This part closes the rear of a servo motor, holds the shaft's rear bearing and is the surface that the brake's lining grips. 1,200 a year.

Distances run from the motor housing's rear face, outward positive.
- Housing: bore 85.05 mm, outside 110 mm, four M4 tie screws on a 96 mm circle at 45°. The winding ends at −4 mm and is open inside 65 mm.
- Bearing: 15 × 32 × 9 mm, from −5 mm. Its outer ring must slide, pushed by a wave washer squeezed to 2 mm (90 N).
- Resolver bell: bore 89 mm, seated at +4 mm under the same screws.
- Brake: 2.5 N m, mounted at +8 mm by three M4 screws on a 72 mm circle at 60°, 180° and 300°, where the bell has holes for their heads. Its lining disc is 62 mm across and runs dry on this part.
- The motor's leads pass rearward about 42 mm from the axis, at 0°.

The lining decides the material: it needs a hard, flat face that can be ground, so the shield is C45 and not aluminium. The face is masked for painting and left dry.

The brake's tapped holes lie on 72 mm, so their edges stand 34 mm from the axis and the lining ends at 31. No hole breaks its track. They run through 11 mm of steel.

Spigot and bearing seat are turned in one chucking, which keeps the shaft true to the stator. The spigot is 85.01 mm. The seat is 32.01 mm, so the ring slides, and 11 mm deep: 9 for the bearing and 2 for the washer, which rests on a lip bored to 25 mm.

Toward the winding only a 40 mm boss reaches in, well inside the 65 mm opening. The rest stops 1 mm short of the copper. An 18 mm hole, open at the spigot's edge, passes the leads.

The model, in CadQuery:

```python
"""End shield. The brake's lining runs on its back, which is ground and dry, and unbroken under the lining.
z runs rearward from the motor's mounting face, so the housing's rear face lies at z = 44."""

import cadquery as cq

LEAD_IN = 0.5
SLIP = 0.04
BOND, PUSH = 0.05, 0.01  # play of a seat that is bonded, and of a push fit or close pilot
CLEAR = {3: 3.4, 4: 4.5, 5: 5.5, 6: 6.6, 8: 9, 10: 11, 16: 18}

MOTOR_D = 110
REAR_BEARING_Z = 39
SHIELD_Z = 44
HOLDER_Z = 48
BRAKE_Z = 52

STATOR_SEAT = 85 + BOND  # bonded, as a hot aluminium housing would lose a shrink fit
HOLDER_PILOT = 89
WAVE_ROOM = 2  # the rear bearing slides against a wave washer that is squeezed from 3.6 to this: 90 N, and 73 to 107 N with the lengths at their limits

# radii of the turned steps
boss_r = 40 / 2
stator_r = (STATOR_SEAT - SLIP) / 2
flange_r = MOTOR_D / 2
holder_r = (HOLDER_PILOT - PUSH) / 2
bearing_r = (32 + PUSH) / 2
shaft_r = 25 / 2

boss_top = 41
bearing_top = REAR_BEARING_Z + 9 + WAVE_ROOM

# (r, z) outline, with a lead-in on every edge that stands out
outside = [
    (boss_r - LEAD_IN, REAR_BEARING_Z),
    (boss_r, REAR_BEARING_Z + LEAD_IN),
    (boss_r, boss_top),
    (stator_r - LEAD_IN, boss_top),
    (stator_r, boss_top + LEAD_IN),
    (stator_r, SHIELD_Z),
    (flange_r - LEAD_IN, SHIELD_Z),
    (flange_r, SHIELD_Z + LEAD_IN),
    (flange_r, HOLDER_Z - LEAD_IN),
    (flange_r - LEAD_IN, HOLDER_Z),
    (holder_r, HOLDER_Z),
    (holder_r, BRAKE_Z - LEAD_IN),
    (holder_r - LEAD_IN, BRAKE_Z),
]
bore = [
    (shaft_r + LEAD_IN, BRAKE_Z),
    (shaft_r, BRAKE_Z - LEAD_IN),
    (shaft_r, bearing_top + LEAD_IN),
    (shaft_r + LEAD_IN, bearing_top),
    (bearing_r, bearing_top),
    (bearing_r, REAR_BEARING_Z + LEAD_IN),
    (bearing_r + LEAD_IN, REAR_BEARING_Z),
]

shield = (
    cq.Workplane("XZ")
    .polyline(outside + bore)
    .close()
    .revolve(360, (0, 0, 0), (0, 1, 0))
)

# tie bolts, cable passage and the brake's M4 taps, all right through
result = (
    shield.copyWorkplane(cq.Workplane("XY", origin=(0, 0, BRAKE_Z)))
    .polarArray(96 / 2, 45, 360, 4)
    .hole(CLEAR[4])
    .pushPoints([(42.5, 0)])
    .hole(18)
    .polarArray(72 / 2, 60, 360, 3)
    .hole(4)
)
```
